- Turns with a steering motor's shaft, drives an equal gear beside it, and pulls a steering link by a crank pin.
- Heights are from the top of the mounting plate, radii from the shaft's axis.
- Shaft: 12 mm, up to 26 mm high, with a 4 mm key from 7 to 23 mm.
- Bearing: 20 × 32 × 7 mm, from 10 to 17 mm high; its inner ring is 23.8 mm across outside. Its housing and four screw heads also end at 17 mm.
- A slot in the housing, from 0 to 8 mm high, gives access from the side.
- Mating gear: module 1.5, 64 teeth, 96 mm away, teeth from 18 to 26 mm high.
- Crank pin: M6 shoulder screw from above, at radius 36 mm.
- Torque 10 N m, 20 N m at peak; swings ±45°.
- Indoors, lightly greased. 100 a year.

Teeth and crank both take their torque from the hub, so I make them one piece of C45, turned, broached, hobbed and blackened. If one wheel jams, all 20 N m may cross the teeth: 20 / 0.048 = 417 N. On an 8 mm face that is 417 / (8 × 1.5 × 0.42) = 83 MPa at the root, which C45 takes without hardening.

The hub is 19.98 mm and slides into the bearing, where retaining compound takes up the play. A collar 23 mm across and 1 mm high rests on the inner ring alone and holds the teeth clear of the housing and its screw heads.

The keyway runs through the whole 12.02 mm bore. The M5 set screw sits 5 mm above the plate, below the bearing, where the housing's slot reaches it. It and the M6 crank hole lie 90° from the keyway, away from the hub's thinnest wall.

The model, in CadQuery:

```python
"""Drive gear. The top of the mounting plate is at z = 308, and the shaft's axis is z."""

import math
import cadquery as cq


def polar(r, degrees):
    return r * math.cos(math.radians(degrees)), r * math.sin(math.radians(degrees))


PLATE_Z = 302
PLATE_T = 6
PLATE_TOP = PLATE_Z + PLATE_T
B6204 = (20, 47, 14)
ARM_Z = 326
ARM_T = 8
CRANK = 36
MODULE = 1.5
TEETH = 64


def involute(module, teeth, start, end, backlash=0.1):
    """A spur gear with a tooth on +x."""
    pitch_r, alpha = module * teeth / 2, math.radians(20)
    base, root, tip = pitch_r * math.cos(alpha), pitch_r - 1.25 * module, pitch_r + module
    middle = (root + tip) / 2

    def inv(a):
        return math.tan(a) - a

    def half(r):
        return math.degrees((math.pi * module / 2 - backlash) / (2 * pitch_r) + inv(alpha) - inv(math.acos(base / r)))

    def spot(r, side, k):
        return polar(r, 360 * k / teeth + side * half(r))

    gear = cq.Workplane("XY", origin=(0, 0, start)).moveTo(*spot(root, -1, 0))
    for k in range(teeth):
        if k:
            gear = gear.lineTo(*spot(root, -1, k))
        gear = (
            gear.threePointArc(spot(middle, -1, k), spot(tip, -1, k))
            .lineTo(*spot(tip, 1, k))
            .threePointArc(spot(middle, 1, k), spot(root, 1, k))
        )
    return gear.close().extrude(end - start)


SLIP_D = B6204[0] - 0.02  # slides through a bearing
GEAR_D = MODULE * (TEETH + 2)
GEAR_BEARING_TOP = ARM_Z - 1
GEAR_KEYWAY, GEAR_SET_Z = (4, 7.9), PLATE_TOP + 5
BORE_D = 12.02
SHOULDER_D = 23
CHAMFER = 0.5
SHOULDER_CHAMFER = 0.4

start = ARM_Z
end = ARM_Z + ARM_T
bore_r, slip_r, shoulder_r, gear_r = BORE_D / 2, SLIP_D / 2, SHOULDER_D / 2, GEAR_D / 2

# Hub and gear blank
body = (
    cq.Workplane("XZ")
    .polyline([
        (bore_r + CHAMFER, PLATE_TOP),
        (slip_r - CHAMFER, PLATE_TOP),
        (slip_r, PLATE_TOP + CHAMFER),
        (slip_r, GEAR_BEARING_TOP),
        (shoulder_r - SHOULDER_CHAMFER, GEAR_BEARING_TOP),
        (shoulder_r, GEAR_BEARING_TOP + SHOULDER_CHAMFER),
        (shoulder_r, start),
        (gear_r - CHAMFER, start),
        (gear_r, start + CHAMFER),
        (gear_r, end - CHAMFER),
        (gear_r - CHAMFER, end),
        (bore_r + CHAMFER, end),
        (bore_r, end - CHAMFER),
        (bore_r, PLATE_TOP + CHAMFER),
    ])
    .close()
    .revolve(360, (0, 0, 0), (0, 1, 0))
)

# Tooth gaps
gaps = (
    cq.Workplane("XY", origin=(0, 0, start))
    .circle(MODULE * (TEETH + 4) / 2)
    .circle(MODULE * (TEETH - 4) / 2)
    .extrude(ARM_T)
    .cut(involute(MODULE, TEETH, start - 1, end + 1))
)
body = body.cut(gaps)

# M6 hole for the crank
crank_hole = cq.Workplane("XY", origin=(0, CRANK, start - 1)).circle(6 / 2).extrude(ARM_T + 2)

# M5 set screw, through the hub's +y wall
set_hole = cq.Workplane("XZ", origin=(0, 0, GEAR_SET_Z)).circle(5 / 2).extrude(-SLIP_D)

# The hub's keyway on the +x side
width, reach = GEAR_KEYWAY
keyway = cq.Workplane("XY", origin=(0, 0, 300)).box(reach, width, 40, centered=(False, True, False))

result = body.cut(crank_hole).cut(set_hole).cut(keyway)
```
